- Keeps a tank's filler cap from getting lost: it sits round the neck and carries the hinge of the cap's arm.
- Datum: the neck's axis, at the flat shoulder round its foot.
- The neck is 95 mm across there. From 3.2 mm up it has a bead that stands out by 0.8 mm.
- The cap turns above, from 5 mm over the shoulder, and reaches 61.8 mm from the axis.
- The arm is 12 mm wide. It swings on an M3 screw that lies level and crosswise, 72 mm from the axis and 10 mm up.
- Loads: only the hand that opens the cap.
- Concentrated spray chemicals.
- 2,000 a year.

It must go on over the bead and stay. Polypropylene does that and resists the chemicals. The 95 mm bore has to stretch to 96.6 mm, or 1.7 per cent, which PP takes without harm. So the ring snaps on and needs no screws.

It is 3 mm thick, which fits under the bead with 0.2 mm to spare and leaves 2 mm below the turning cap. It is 122 mm across.

Two ears, each 5 mm thick, stand 13 mm apart, so the 12 mm arm has half a millimetre on each side. They begin 66 mm from the axis, 4 mm clear of the cap's rim. The ring is moulded flat, with a slight draft on the ears, and the screw's hole is drilled through both at once so that it lines up.

The part in CadQuery (millimetres):

```python
"""Neck ring."""

import cadquery as cq

M3_CLEAR = 3.4
CAP_D = 112
CAP_PIN = (72, 10)
NECK_FORK = 13
NECK_RING_T = 3
NECK_EAR = 5
NECK_SEAT_D = 95

(x, z), half = CAP_PIN, NECK_FORK / 2

collar = cq.Workplane("XY").circle((CAP_D + 10) / 2).circle(NECK_SEAT_D / 2).extrude(NECK_RING_T)
bridge = cq.Workplane("XY").box(
    x - 5 - CAP_D / 2, 2 * (half + NECK_EAR), NECK_RING_T, centered=(False, True, False)
).translate((CAP_D / 2, 0, 0))

ear = (
    cq.Workplane("XZ")
    .polyline([(x - 6, 0), (x + 4.5, 0), (x + 4.2, z + 2.5), (x + 2, z + 4.5), (x - 3, z + 4.5), (x - 5.5, z + 2)])
    .close()
    .extrude(20, both=True)
)

collar = collar.union(bridge)
for y in (half, -half - NECK_EAR):
    drafted = cq.Workplane("XY").center(x, y + NECK_EAR / 2).rect(18, NECK_EAR).extrude(z + 6, taper=0.7)
    collar = collar.union(ear.intersect(drafted))

pin_hole = cq.Workplane("XZ").center(x, z).circle(M3_CLEAR / 2).extrude(20, both=True)

result = collar.cut(pin_hole)
```
